The crank turns the push of two links into rotation of a clamp's pivot shaft. Sizes count from the shaft's axis and the crank's mid-plane.

- Shaft seat: 46.06 mm, from -16.9 to +16.9 mm. A 50 mm collar fills -19.9 to -16.9 mm.
- Key: 14 mm wide, 32 mm long, its top 26.5 mm from the axis.
- Link eye: 60 mm from the axis, 22° round from the key. It takes a bush 32.06 mm in diameter and 16 mm wide, centred on the mid-plane.
- The links' inner faces run 8.2 mm either side of the mid-plane, and their edges come within 34.4 mm of the shaft's axis.
- Thrust bearings stand 41 mm apart, with a shim of 0.2 to 0.8 mm at each; end play 0.1 to 0.2 mm.
- Free radius round the eye: 24 mm.
- Moment: 600 N m whenever locked, 1,200 N m in a jam.
- Greased, enclosed; 300 a year.

Two widths are needed: a thin tongue between the links and a wide hub on the shaft. The tongue is 16 mm, and the hub 39.8 mm, which leaves the shims their range. The links' path limits the hub to 68 mm in diameter.

The 46 mm bore is a press fit, 0.06 mm tight. That gives about 74 MPa and grips roughly 900 N m at a friction of 0.12, so the locked load never works the key. The key is there for the jam. Its keyway leaves 7.2 mm of hub. A 3 mm counterbore takes the shaft's collar, which sets the crank's place.

The arm is 44 mm wide, which leaves 6 mm round the bush. In a jam, 20 kN across the arm acts 26 mm from the hub's edge, and 16 x 44 mm of section sees about 100 MPa. 42CrMo4 bears that easily. The crank is milled and bored, the keyway broached, and the arm's inner corners have a 10.5 mm radius for the cutter.

The model, in OpenSCAD:

```openscad
// Crank.

$fn = 96;
eps = 0.01;

play = 0.2;
crank_r = 60;
crank_down = 22;
crank_eye = [crank_r * cos(crank_down), -crank_r * sin(crank_down)];
bush_d = 32;
eye_r = 22;
tongue_t = 16;
hub_d = 68;
hub_w = 39.8;
seat_d = 46;
key_w = 14;
key_h = 9;
key_deep = 5.5;
collar_d = 50;
collar_l = 3;
corner_r = 10.5;

// Fills the corner between the hub and the upper flank of the arm.
module corner_fillet() {
    y = eye_r + corner_r;
    x = sqrt(pow(hub_d / 2 + corner_r, 2) - y * y);
    difference() {
        polygon([[0, 0], [x, 0], [x, y]]);
        translate([x, y]) circle(r = corner_r);
    }
}

module crank_tongue() {
    rotate(-crank_down)
        linear_extrude(tongue_t, center = true)
            union() {
                hull() {
                    circle(r = eye_r);
                    translate([crank_r, 0]) circle(r = eye_r);
                }
                corner_fillet();
                mirror([0, 1]) corner_fillet();
            }
}

keyway_to = seat_d / 2 - key_deep + key_h + 0.3;

module hub() {
    cylinder(d = hub_d, h = hub_w, center = true);
}

module collar() {
    translate([0, 0, -hub_w / 2 - eps])
        cylinder(r = collar_d / 2 + play, h = collar_l + eps);
}

module keyway() {
    translate([0, -key_w / 2, -hub_w / 2 - eps])
        cube([keyway_to, key_w, hub_w + 2 * eps]);
}

difference() {
    union() {
        crank_tongue();
        hub();
    }
    cylinder(d = seat_d, h = hub_w + 2 * eps, center = true);
    collar();
    keyway();
    translate(crank_eye)
        cylinder(d = bush_d, h = hub_w + 2 * eps, center = true);
}
```
